- Job: pass the load of a rotor boom into a thin-skinned drone wing, at the front one of two thumb screws. Heights are from the wing's flat underside.
- Two plywood ribs stand 16.2 mm apart; the part is bonded between them.
- The upper skin's outer face is 34.6 mm up, and both skins have a 14.4 mm hole here.
- Below, the boom's saddle bears on the underside plane. It has an M5 thread with a recess 9 mm across and 2 mm deep.
- Above, a hand knob with a 13 mm base and an M5 stud presses on the part. It must not press on the skin.
- Loads: up to 550 N upward from the saddle and 390 N downward.
- The boom must return to the same place each time it is fitted.
- Outdoor use; 300 a year.

The skins are too thin to be clamped, so this part is a solid post between knob and saddle. It is milled from 6061-T6 and anodised.

A round boss of 13 mm runs from the underside plane to 36 mm, about 1.4 mm above the upper skin. The knob therefore seats on metal, and the gap in the skin's hole is left for sealant.

Between the skins the post widens to a block of 16 × 24 mm, 31 mm high. It leaves 0.1 mm of adhesive at each rib. Between their rounded corners the two bonded faces have 2 × 20 × 31 = 1,240 mm², so 550 N gives only 0.44 MPa of shear.

A spigot 8.8 mm across and 1.8 mm long enters the saddle's recess. It locates the boom and takes side load off the stud. Its end is chamfered to find the recess, and a 5.5 mm hole clears the stud.

The model, in CadQuery:

```python
"""Front hard point. Bonded between the boom ribs, with the boom as its jig; z = 0 is the face that bears on the saddle"""

import cadquery as cq

CLEAR = {2: 2.2, 3: 3.4, 4: 4.5, 5: 5.5}  # clearance holes
WING_Z = 420
HARD_POINTS = {"front": (544, 452, 456, 50), "rear": (702, 436, 444, 38)}  # y, top of the block, seat of the thumb screw, its stud
HARD_BLOCK = (16, 24)
HARD_BOSS_D = 13
HARD_PILOT = (9, 2)
which = "front"

_, top, seat, _ = HARD_POINTS[which]
boss = cq.Workplane("XY").circle(HARD_BOSS_D / 2).extrude(seat - WING_Z)
pilot = cq.Workplane("XY").circle(HARD_PILOT[0] / 2 - 0.1).extrude(-(HARD_PILOT[1] - 0.2))
point = (
    cq.Workplane("XY", origin=(0, 0, 1))
    .rect(*HARD_BLOCK)
    .extrude(top - WING_Z - 1)
    .edges("|Z")
    .fillet(2)
    .union(boss)
    .union(pilot)
    .faces("<Z")
    .edges()
    .chamfer(0.4)
    .faces(">Z")
    .workplane(origin=(0, 0, 0))
    .hole(CLEAR[5])
)

result = point
```
